Inside a robot's elbow, a bundle of wires and air tubes about 12 mm thick enters the end of a hollow steel shaft. The shaft turns with the forearm, up to 200° each way, and its edge would cut the bundle. This part protects it.

Distances are from the shaft's end, along the shaft.

- Shaft: 19.4 mm outside, 17.6 mm bore, end cut square.
- A pulley on the same axis spins at up to 4,600 rpm. Its screw heads begin 6.5 mm from the shaft's end, at 10 mm radius.
- The bundle comes in at an angle and rubs as the shaft turns. The bore must not be narrowed.
- It has to come off by hand tools when the forearm is removed.
- Greased wires, closed housing.
- 300 a year.

The bundle rubs here at every turn of the forearm, so the material comes first: acetal is slippery, doesn't mind grease, and turns cleanly from rod. At 300 a year a mould isn't worth it.

The guide is a ring, 10 mm long and 24.4 mm across. Half of it grips the outside of the shaft and half stands out in front as a bell mouth. Gripping outside keeps the full 17.6 mm bore for the bundle.

The mouth opens in two steps from 17.6 to 21.6 mm, so the wires lean on a slope and not on the steel edge.

The grip is bored 0.3 mm smaller than the shaft, to 19.1 mm, and holds by its own spring, with no screw or glue, so the ring can be pulled off again. It is 5 mm long: the ring is wide enough to touch the pulley's screw heads, and this length stays 1.5 mm clear of them.

The grip is this tight for the sake of a warm elbow. If the closed housing warms from 20 to 60 °C, the acetal bore grows 0.07 mm more than the steel (19.4 mm × 0.000093 per °C × 40 °C). A lighter press of 0.09 mm would have 0.02 mm left, and creep would take the rest, so the ring could slide off and bare the edge. With 0.3 mm, if creep takes half, 0.15 mm is left cold and 0.08 mm warm. The ring is stretched 1.6%, which acetal bears, and a hooked tool behind it still draws it off.

CAD program (CadQuery, mm):

```python
"""J4 cable guide. A slippery bell mouth, pressed over the J4 shaft's end at z = 0."""

import cadquery as cq

GRIP_PRESS = 0.3  # on the diameter: enough to hold after creep in a warm elbow
LEAD = 0.5
J4_SHAFT_D = 19.4
J4_SHAFT_BORE = 17.6

grip, throat, outside = J4_SHAFT_D - GRIP_PRESS, J4_SHAFT_BORE, J4_SHAFT_D + 5

guide = (
    cq.Workplane("XZ")
    .polyline(
        [
            (grip / 2 + LEAD, 5),
            (grip / 2, 5 - LEAD),
            (grip / 2, 0),
            (throat / 2, 0),
            (throat / 2, -1.5),
            ((throat + 1.2) / 2, -3.5),
            ((throat + 4) / 2, -5),
            (outside / 2 - LEAD, -5),
            (outside / 2, -5 + LEAD),
            (outside / 2, 5),
        ]
    )
    .close()
    .revolve(360, (0, 0, 0), (0, 1, 0))
)

result = guide
```
